- Two of these, stacked, insulate the underside of a bath's tank and protect the foam below from its heat. That makes 4,000 a year.
- The gap between tank floor and foam is 16 mm high.
- Round the gap stands a wall of insulation, 282 × 252 mm inside with 46 mm corners.
- Three upright tubes leave the tank's floor. From the tank's centre, X forward, they are at (−70, 82) and (−7, 60), 9.5 mm outside, and at (−112, 48), 12 mm outside. They come down through the pads when the tank is lowered in.
- Lagging of 28 mm outside diameter covers the tubes up to the lower pad's underside.
- Temperatures: tank −30 to 200 °C, outside air 30 °C. The foam is 17 mm thick, conducts 0.026 W/mK and is good for 150 °C.
- The tank hangs from above and doesn't rest its weight here. The space is sealed against damp.

At 200 °C the tank would spoil the foam if they touched. The pad must stand that heat itself and take enough of the temperature drop. Glass-fibre needle felt does both, and it is soft enough to fill the gap without pushing on the tank.

- **Thickness:** 8 mm each, so two fill the 16 mm. At 0.045 W/mK they give 0.016 / 0.045 = 0.36 m²K/W, against 0.017 / 0.026 = 0.65 for the foam. The felt takes 0.36 / 1.01 of the 170 K, or 60 K, and the foam sees about 140 °C.
- **Outline:** 282 × 252 mm with 46 mm corners. It meets the surrounding insulation, so no open channel leads heat to the foam.
- **Holes:** three of 14 mm. They leave 1 mm round the 12 mm tube and 2.25 mm round the others, enough to lower the tank in. They are narrower than the lagging, which closes them from below.
- **Process:** the flat shape is die-cut, and one die serves both layers.

The part in build123d (millimetres):

```python
"""Floor pad."""

from build123d import *

X = Vector(1, 0, 0)
Z = Vector(0, 0, 1)
UP = (Align.CENTER, Align.CENTER, Align.MIN)
M4_CLEAR = 4.8
TANK_L, TANK_W, TANK_H, TANK_T, TANK_X = 280, 250, 200, 1, -38
TANK_R = 45
LINER_T = 16
LINER_HOLE = 14
COIL_Y = 82
COIL_IN, COIL_OUT, DRAIN = Vector(-108, COIL_Y), Vector(-45, 60), Vector(-150, 48)


def places(spots, out=0):
    return [Plane(Vector(p) + way * out, z_dir=way).location for p, way in spots]


def pegs(spots, d, start, end, mode=Mode.ADD):
    with Locations(*places(spots, start)):
        Cylinder(d / 2, end - start, align=UP, mode=mode)


def holes(spots, d=M4_CLEAR, start=-3, end=3):
    pegs(spots, d, start, end, Mode.SUBTRACT)


def tank_plan(grow):
    return TANK_L + 2 * grow, TANK_W + 2 * grow, TANK_R + grow


def tank_outlets(coil_d, drain_d):
    with Locations(X * -TANK_X):
        holes([(COIL_IN, -Z), (COIL_OUT, -Z)], coil_d, -LINER_T, TANK_H + 50)
        holes([(DRAIN, -Z)], drain_d, -LINER_T, TANK_H + 50)


with BuildPart() as p:
    with BuildSketch():
        RectangleRounded(*tank_plan(TANK_T))
    extrude(amount=LINER_T / 2)
    tank_outlets(LINER_HOLE, LINER_HOLE)

result = p.part
```
